We need the lug that holds one end of a drive wheel's suspension pivot on a cargo robot. Two lugs carry each pivot pin, and there are two pivots, so 2,000 lugs a year.

Take the pin's axis as datum. The pin is 16 mm in diameter and lies level. The lug stands on a vertical cross wall of 4 mm structural steel, part of a welded frame, whose face is 29 mm from the axis. The wall's lower edge is 5 mm below the axis, and it can be slotted as you wish. The facing sides of the two lugs are 117 mm apart, and the suspension arm's bush flanges run against them.

The worst load is 2 kN across the pin, when the robot hangs up on a ridge, and 0.5 kN along it from wheel scrub. Nothing may hang more than 25 mm below the axis. Indoor use. Both bores of a pair must line up.

A flat plate standing square to the wall does this job, so the lug is laser cut from 10 mm S235, which welds to the frame without trouble.

The thickness gives the pin a bearing pressure of only 2,000/(16 × 10) = 12.5 MPa. Along the wall the foot is 69 mm long. The 0.5 kN side load, 29 mm out, bends it at 14,500/1,150 = 13 MPa.

Round the bore at least 11 mm of steel remains, and the rounded boss ends 19 mm below the axis, inside the 25 mm allowed. The upper edge slopes from the boss to the top of the foot, so the weld gets its length without a heavy square plate.

A tab 20 mm long enters a slot in the wall and sets the lug's height and squareness before welding. Weld heat would still pull a finished bore out of line, and a bore cut at its full 16 mm would leave the reamer nothing to cut. So the laser leaves the bore out, and the program draws the lug without it. The 16 mm holes are drilled and reamed in pairs after welding.

CAD program (build123d, mm):

```python
"""Pivot lug, as the laser cuts it. About the pin's axis: x toward the cross wall, y up."""

from build123d import *

UP = (0, 0, 1)
LEFT = (1, 0, 0)
BACK = (0, 1, 0)


def at(x, y, z, way=UP, across=None):
    """A place whose z points along way."""
    return Location(Plane((x, y, z), x_dir=across, z_dir=way))


SKIN_Z = 45
FRAME_T = 4
HEAVY_T = 10
WING_Y = 224
WHEEL_D = 200
AXLE_Z = WHEEL_D / 2
PIVOT = 195
PIVOT_DROP = 50
PIVOT_Z = AXLE_Z - PIVOT_DROP  # low, so that driving and braking change the wheel's load by only 0.26 of their force
TAB_L = 20
TAB_OUT = FRAME_T - 0.5
LUG_TAB_Z = 80


def outline(points, plane=Plane.XY):
    """A closed sketch through (u, v) points; a third number rounds that corner, a negative one chamfers it."""
    with BuildSketch(plane) as sketch:
        Polygon(*[p[:2] for p in points], align=None)
        for u, v, size in (p for p in points if len(p) == 3):
            corner = sketch.vertices().sort_by_distance((u, v, 0))[0]
            fillet(corner, size) if size > 0 else chamfer(corner, -size)
    return sketch.sketch


def oblong(length, width, radius=0, place=Pos()):
    """A rectangle about a place, with round corners, or round ends if the radius is half its width."""
    with BuildSketch(Plane(place)) as sketch:
        if 2 * radius == min(length, width):
            SlotOverall(max(length, width), 2 * radius, rotation=90 * (width > length))
        elif radius:
            RectangleRounded(length, width, radius)
        else:
            Rectangle(length, width)
    return sketch.sketch


def tabs(places, thickness, length=TAB_L):
    for place in places:
        extrude(oblong(length, thickness, 0, place), TAB_OUT)


foot, boss = WING_Y - PIVOT, 19
with BuildPart() as lug:
    extrude(outline([(foot, SKIN_Z - PIVOT_Z), (foot, 64), (-boss, 10, 14), (-boss, -boss, 16), (14, -boss, 16)]), HEAVY_T / 2, both=True)
    tabs([at(foot, LUG_TAB_Z - PIVOT_Z, 0, LEFT, BACK)], HEAVY_T)
    # No bore yet: the pin's 16 mm holes are drilled and reamed in pairs after welding

result = lug.part
```
